This cover closes the gear case of a valve actuator against hose water. The case also holds a 230 V motor and is earthed; the cover must be earthed to it through its screws. Measure outwards from its joint face, with x from the output axis and y upwards. A 1.2 mm squeezed gasket lies under the face.

The case's rim is 4 mm wide. It follows a 90 mm motor barrel about x = -39 and, to the right of that, a box that is 68 mm high as far as x = 42, widens at 45° to 86 mm, and ends at x = 77.5 with corners of 6 mm radius. Lugs of 6 mm radius surround the four threads on the left.

The case has M5 threads at (-76, ±24), (-16, ±35) and (71.5, ±37). Two 4 mm gear axles need their outer ends held: at x = -18.4, reaching 6.8 mm, and at x = 9.6, reaching 12.8 mm. The gears on them end at 3.7 and 8.9 mm. The second axle pushes sideways with about 0.9 kN in a stall.

At x = 40 a 52 mm gear ends at 9.1 mm, and its 18 mm hub at 16.1 mm. From it a 12 mm shaft runs out to 25.3 mm, where a hand key is applied, through a 12 × 22 × 7 mm lip seal. A rubber cap with a 29.6 mm bore pushes on round this opening and is tethered by an M3 screw 23.5 mm to the side. 3,000 a year.

A deep, thin-walled shape with bosses, 3,000 times a year, is work for a die: A380, coated, with walls of 3.5 mm and draft throughout. The seats of the six screws are masked from the coat, so that the screws earth the cover.

The flange is 6 mm thick. A slot-shaped crown rises to 14 mm over the gears, and its inside clears the large gear by about 1 mm. Over the hub a round step rises to 18.5 mm, and from it a neck of about 30 mm, 7 mm high. The neck holds the lip seal inside and takes the cap outside; a 1 mm ledge below stops the seal. The step's face has the M3 thread for the tether.

Inside, two bosses end at 4.3 and 9.5 mm, so each gear has 0.6 mm of end play. Their holes are 4.03 mm on the 4 mm axles. The axles therefore place the cover, and the screws have 5.5 mm holes. In a stall the second axle bears on 4 × 3.3 mm with about 70 MPa.

The part in CadQuery (millimetres):

```python
"""Gear cover."""

import cadquery as cq

PITCH = {2: 0.4, 2.5: 0.45, 3: 0.5, 4: 0.7, 5: 0.8, 6: 1, 8: 1.25, 16: 1.5}
CLEAR = {2: 2.4, 3: 3.4, 4: 4.5, 5: 5.5, 6: 6.6, 8: 9}
THREAD = {"stud": 10, "disc": 7.5, "cover": 10.5, "plate": 10.5, "deck": 12.5, "pad": 14, "earth": 9, "tab": 5, "bezel": 6, "dial": 8.5, "clip": 8}  # depths
EASY = 0.03
WALL = 4
COVER_WALL = 3.5
DRAFT = 2.5
LUG_R = 6
GASKET_GAP = 1.2
GEAR_Y = -68
BARREL_X, BARREL_R, WAIST_Z, FLARE_X, END_X, END_Z = -39, 45, 34, 42, 77.5, 43
GEAR_SCREWS = [(x, s * z) for x, z in ((-76, 24), (-16, 35), (END_X - LUG_R, END_Z - LUG_R)) for s in (-1, 1)]
GEAR_FLANGE, CROWN_H, CROWN_R, CROWN_X = 6, 14, 31, -29
RIBS = ((-66, 33, 15.5), (-73, 20, 17))  # left end, width, height
RING_D, RING_H, NOZZLE_D, NOZZLE_H = 54, 18.5, 30, 7
TAB_X = 23.5
MODULE = 0.8
PINION = 12
WHEEL = 58
DRIVE_GEAR = 64
WHEEL_T = 4
PINION_T = 11
WORM_MODULE = 2
WORM_TEETH = 28
WORM_D = 24
WORM_X = (WORM_D + WORM_MODULE * WORM_TEETH) / 2
SECOND_X = WORM_X - MODULE * (PINION + DRIVE_GEAR) / 2
FIRST_X = SECOND_X - MODULE * (PINION + WHEEL) / 2
AXLE_D, AXLES = 4, [(FIRST_X, 0), (SECOND_X, 0)]
FIRST_Y, GEAR_STEP, END_PLAY = -57.9, 5.2, 0.6
SECOND_Y = FIRST_Y - GEAR_STEP
COVER_Y = GEAR_Y - GASKET_GAP
AXLE_BOSSES, AXLE_DEEP = [COVER_Y - y + WHEEL_T + PINION_T + END_PLAY for y in (FIRST_Y, SECOND_Y)], 4
LIP_SEAL_D = 22
LIP_STOP_D = 20


def level(z, x=0, y=0):
    return cq.Workplane("XY", origin=(x, y, z))


def under(z, x=0, y=0):
    return cq.Workplane(cq.Plane(origin=(x, y, z), xDir=(1, 0, 0), normal=(0, 0, -1)))


def tapped(plane, m, depth):
    """Blind threads, drilled two pitches deeper."""
    thread = plane.circle(m / 2).extrude(-depth)
    drill = plane.circle((m - PITCH[m]) / 2).extrude(-depth - 2 * PITCH[m], combine=False)
    return thread.union(drill)


def drafted(outline, length, angle=DRAFT, edge=0):
    """An extrusion that narrows away from its plane, with its far edge rounded."""
    lump = outline.extrude(length, taper=angle)
    if edge:
        lump = lump.faces(">Z").edges().fillet(edge)
    return lump


def oblong(w, h, r):
    """A rectangle with round corners."""
    return cq.Sketch().rect(w, h).vertices().fillet(r).reset()


def waist_outline():
    """The gear case to the right of the motor barrel."""
    half = [(BARREL_X, WAIST_Z), (FLARE_X, WAIST_Z), (FLARE_X + END_Z - WAIST_Z, END_Z), (END_X, END_Z)]
    points = [(x, -z) for x, z in half] + half[::-1]
    return cq.Sketch().polygon(points + points[:1]).vertices(">X").fillet(LUG_R).reset()


def gear_case_outline():
    return (
        waist_outline()
        .push([(BARREL_X, 0)]).circle(BARREL_R).reset()
        .push(GEAR_SCREWS[:4]).circle(LUG_R).reset()
        .clean()
    )


def gear_cover_casting():
    crown_l, crown_x = WORM_X - CROWN_X, (WORM_X + CROWN_X) / 2
    cover = drafted(level(0).placeSketch(gear_case_outline()), GEAR_FLANGE)
    crown = level(GEAR_FLANGE, crown_x).slot2D(crown_l + 2 * CROWN_R, 2 * CROWN_R)
    cover = cover.union(drafted(crown, CROWN_H - GEAR_FLANGE, 6, 2))
    crown_foot = cq.selectors.BoxSelector(
        (CROWN_X - CROWN_R - 1, -CROWN_R - 1, GEAR_FLANGE - 0.1),
        (WORM_X + CROWN_R + 1, CROWN_R + 1, GEAR_FLANGE + 0.1),
        boundingbox=True,
    )
    cover = cover.edges(crown_foot).fillet(1.5)
    for x, w, h in RIBS:
        rib = level(GEAR_FLANGE, (x + WORM_X) / 2).placeSketch(oblong(WORM_X - x, w + 2, 7))
        cover = cover.union(drafted(rib, h - GEAR_FLANGE, 8, 1.2))
    cover = cover.union(drafted(level(CROWN_H, WORM_X).circle((RING_D + 1) / 2), RING_H - CROWN_H, 6, 1))
    cover = cover.union(drafted(level(RING_H, WORM_X).circle((NOZZLE_D + 0.4) / 2), NOZZLE_H, 2, 0.8))
    for x, z in GEAR_SCREWS[2:4]:
        cover = cover.cut(drafted(under(CROWN_H, x, z).circle(11 / 2), CROWN_H - GEAR_FLANGE, 4))  # room for the screw's head
    hollow_r = CROWN_R - COVER_WALL
    hollow = level(0, crown_x).slot2D(crown_l + 2 * hollow_r, 2 * hollow_r)
    cover = cover.cut(drafted(hollow, CROWN_H - COVER_WALL, 3, 1))
    for x, w, h in RIBS:
        hollow = level(0, (x + WALL + WORM_X) / 2).placeSketch(oblong(WORM_X - x - WALL, w - 6, 4))
        cover = cover.cut(drafted(hollow, h - COVER_WALL, 3, 1))
    for (x, _), z in zip(AXLES, AXLE_BOSSES):
        cover = cover.union(drafted(under(CROWN_H + 1, x).circle(9 / 2), CROWN_H + 1 - z))
    return cover


top = RING_H + NOZZLE_H
cover = gear_cover_casting()
cover = cover.cut(level(0).pushPoints(GEAR_SCREWS).circle(CLEAR[5] / 2).extrude(GEAR_FLANGE))
cover = (
    cover.faces(">Z").workplane(origin=(WORM_X, 0, top))
    .cskHole(LIP_SEAL_D, LIP_SEAL_D + 1, 90, depth=NOZZLE_H)
)
cover = cover.cut(drafted(under(RING_H, WORM_X).circle(LIP_STOP_D / 2), RING_H - CROWN_H + COVER_WALL, 2))
for (x, _), z in zip(AXLES, AXLE_BOSSES):
    cover = cover.cut(level(z, x).circle((AXLE_D + EASY) / 2).extrude(AXLE_DEEP))
    cover = cover.cut(level(z, x).circle((AXLE_D - 0.2) / 2).extrude(AXLE_DEEP + 1))
cover = cover.cut(tapped(level(RING_H, WORM_X + TAB_X), 3, THREAD["tab"]))

result = cover
```
